- Carries an optical encoder on the back of a motor, and keeps heat from its boards: the motor side reaches 120 °C, the boards should stay below 100.
- Datum: the motor's rear face, distances rearward.
- Motor: register 36 H7, 2 deep; two M2.5 threads at ±21.8.
- Two bearings 3 x 7 x 3, bonded, at 0.8 and 4.0. A 4.2 mm shaft leaves rearward; a disc's seat turns at 8.2.
- Detector board: underside at 6.5, 1 thick, 1.6 mm holes at radius 9.2, 325° and 14.8, 249°. Eight pins at 1.27 pitch stand 0.4 out below it, about radius 15, 318°.
- A ring 38 across, bored 35.4, laps the rim down to 5.7. Three M2 thread-forming screws at radius 15.8, 30°, 150° and 225°, reach 5.5 below the board.
- 30,000 a year.

Plastic slows the heat where aluminium would pass it on, and PPS-GF40 stays stiff at 120 °C. The base is moulded as a cup with a 2 mm deck, so only its rim and two ears touch the motor.

Moulding alone won't hold the encoder's axis. The 36 mm spigot, the seat face and the bearing bore are therefore turned in one chucking. The bore is 7.02, which leaves room for the bond, and ends at a 0.8 mm lip that stops the rear bearing. The lip's 5.6 hole clears the shaft, and its back at 7.8 stays 0.4 short of the disc's seat.

Two 1.5 mm pegs hold the detector board with 0.1 of play, so it can still be nudged true before its glue sets. A shallow trough clears the solder pins. Three bosses under the deck give the M2 screws pilots 6.1 deep. The rim steps down beyond the ring's lap, so the ring centres on the deck. The ears are 2.5 thick.

The model, in CadQuery:

```python
"""Encoder base. Z runs rearward, and the motor's rear face, the datum, lies at Z = 83 (HOLDER_FACE_AT)."""

import math
import cadquery as cq

SPIGOT_PLAY = 0.03
BOARD_T = 1
HOLDER_FACE_AT = 83
REGISTER_D = 36
ENCODER_BEARING, ENCODER_BEARING_AT, ENCODER_PITCH, GLUE_PLAY = (3, 7, 3, 4.3), 83.8, 3.2, 0.02  # two shielded 683 with urea grease for 150 C, a gap apart, bonded under preload
ENCODER_LIP_AT = ENCODER_BEARING_AT + ENCODER_PITCH + ENCODER_BEARING[2]
BASE_D, BASE_ROOM_D, BASE_HUB_D, BASE_THROAT_D, DECK_AT, DECK_T, BASE_LIP_T = 38, 33, 11, 5.6, 89.5, 2, 0.8
BASE_SCREW_X, BASE_EAR_R, BASE_EAR_T, BASE_SPIGOT_H, BASE_BOSS_D = 21.8, 3, 2.5, 1.5, 4
DUST_WALL = 1.3
DUST_LAP = 0.8
BOARD_SCREW_R = 15.8
BOARD_SCREW_ANGLES = (30, 150, 225)
BOARD_PILOT = 1.7
BOARD_PILOT_DEPTH = 6.1
DETECTOR_PEG_PLACES = ((9.2, 325), (14.8, 249))
DETECTOR_PEG_D = 1.5
STRIP_R = 15
STRIP_ANGLE = 318
STRIP_PINS = 8
STRIP_PITCH = 1.27
STRIP_TAIL = 0.4
CLEAR = {2: 2.4, 2.5: 2.9, 3: 3.4}  # ISO 273 medium


def polar(radius, angle):
    return radius * math.cos(math.radians(angle)), radius * math.sin(math.radians(angle))


BASE_SCREWS = [(BASE_SCREW_X, 0), (-BASE_SCREW_X, 0)]
BOARD_SCREWS = [polar(BOARD_SCREW_R, a) for a in BOARD_SCREW_ANGLES]
DETECTOR_PEGS = [polar(*place) for place in DETECTOR_PEG_PLACES]


def section(*points):
    """Half of a round piece's section, from (radius, z) points."""
    return cq.Workplane("XZ").polyline(points).close()


def level(z):
    return cq.Workplane("XY", origin=(0, 0, z))


def cones(points, floor, floor_r, top_r, height):
    return cq.Workplane("XY").newObject(
        [cq.Solid.makeCone(floor_r, top_r, height, cq.Vector(x, y, floor)) for x, y in points]
    )


DUST_BORE_R, BASE_SPIGOT_R, BASE_LIP_AT = BASE_D / 2 - DUST_WALL, (REGISTER_D - SPIGOT_PLAY) / 2, ENCODER_LIP_AT + BASE_LIP_T
BASE_FOOT_AT = HOLDER_FACE_AT - BASE_SPIGOT_H
BASE_SPIGOT = [(BASE_SPIGOT_R - 0.3, BASE_FOOT_AT), (BASE_SPIGOT_R, BASE_FOOT_AT + 0.3), (BASE_SPIGOT_R, HOLDER_FACE_AT)]


def encoder_base_blank():
    """A cup of filled plastic, which keeps the motor's heat from the boards."""
    room, hub, under = BASE_ROOM_D / 2, BASE_HUB_D / 2, DECK_AT - DECK_T
    cup = (
        section(
            (0, ENCODER_BEARING_AT), (hub - 0.1, ENCODER_BEARING_AT), (hub, under), (room - 0.15, under), (room, BASE_FOOT_AT), *BASE_SPIGOT,
            (BASE_D / 2, HOLDER_FACE_AT), (BASE_D / 2 - 0.2, DECK_AT - DUST_LAP - 0.1), (DUST_BORE_R - 0.05, DECK_AT - DUST_LAP - 0.1), (DUST_BORE_R - 0.15, DECK_AT),
            (hub, DECK_AT), (hub - 0.2, BASE_LIP_AT), (0, BASE_LIP_AT),
        )
        .revolve(360, (0, 0, 0), (0, 1, 0))
        .edges("%CIRCLE")
        .filter(lambda e: abs(e.Center().z - under) < 0.001)
        .fillet(0.8)
    )
    ears = (
        level(HOLDER_FACE_AT)
        .pushPoints([(math.copysign(BASE_SCREW_X - 1.5, x), y) for x, y in BASE_SCREWS])
        .slot2D(3 + 2 * BASE_EAR_R, 2 * BASE_EAR_R)
        .extrude(BASE_EAR_T, taper=3)
        .cut(level(HOLDER_FACE_AT).circle(BASE_SPIGOT_R).extrude(BASE_EAR_T))
    )
    # bosses for the board's screws
    bosses = (
        level(under)
        .pushPoints(BOARD_SCREWS)
        .circle(BASE_BOSS_D / 2)
        .extrude(DECK_AT - BOARD_PILOT_DEPTH - 1.2 - under, taper=1)
    )
    pilots = cones(BOARD_SCREWS, DECK_AT - BOARD_PILOT_DEPTH, BOARD_PILOT / 2 - 0.05, BOARD_PILOT / 2 + 0.02, BOARD_PILOT_DEPTH)
    screw_holes = cones(BASE_SCREWS, HOLDER_FACE_AT, CLEAR[2.5] / 2, CLEAR[2.5] / 2 + 0.05, BASE_EAR_T)
    pegs = cones(DETECTOR_PEGS, DECK_AT, DETECTOR_PEG_D / 2, DETECTOR_PEG_D / 2 - 0.1, BOARD_T - 0.1)
    # relief under the pin strip's solder joints
    relief = (
        level(DECK_AT)
        .pushPoints([polar(STRIP_R, STRIP_ANGLE)])
        .slot2D((STRIP_PINS - 1) * STRIP_PITCH + 2.2, 2.2, STRIP_ANGLE + 90)
        .extrude(-2 * STRIP_TAIL, taper=10)
    )
    return cup.union(ears).union(bosses).cut(pilots).cut(screw_holes).union(pegs).cut(relief)


BASE_SEAT_R = (ENCODER_BEARING[1] + GLUE_PLAY) / 2
BASE_SEAT = [(BASE_SEAT_R + 0.3, ENCODER_BEARING_AT), (BASE_SEAT_R, ENCODER_BEARING_AT + 0.3), (BASE_SEAT_R, ENCODER_LIP_AT), (BASE_THROAT_D / 2, ENCODER_LIP_AT)]

bore = section(
    (0, ENCODER_BEARING_AT), *BASE_SEAT, (BASE_THROAT_D / 2, BASE_LIP_AT), (0, BASE_LIP_AT)
).revolve(360, (0, 0, 0), (0, 1, 0))

result = encoder_base_blank().cut(bore)
```
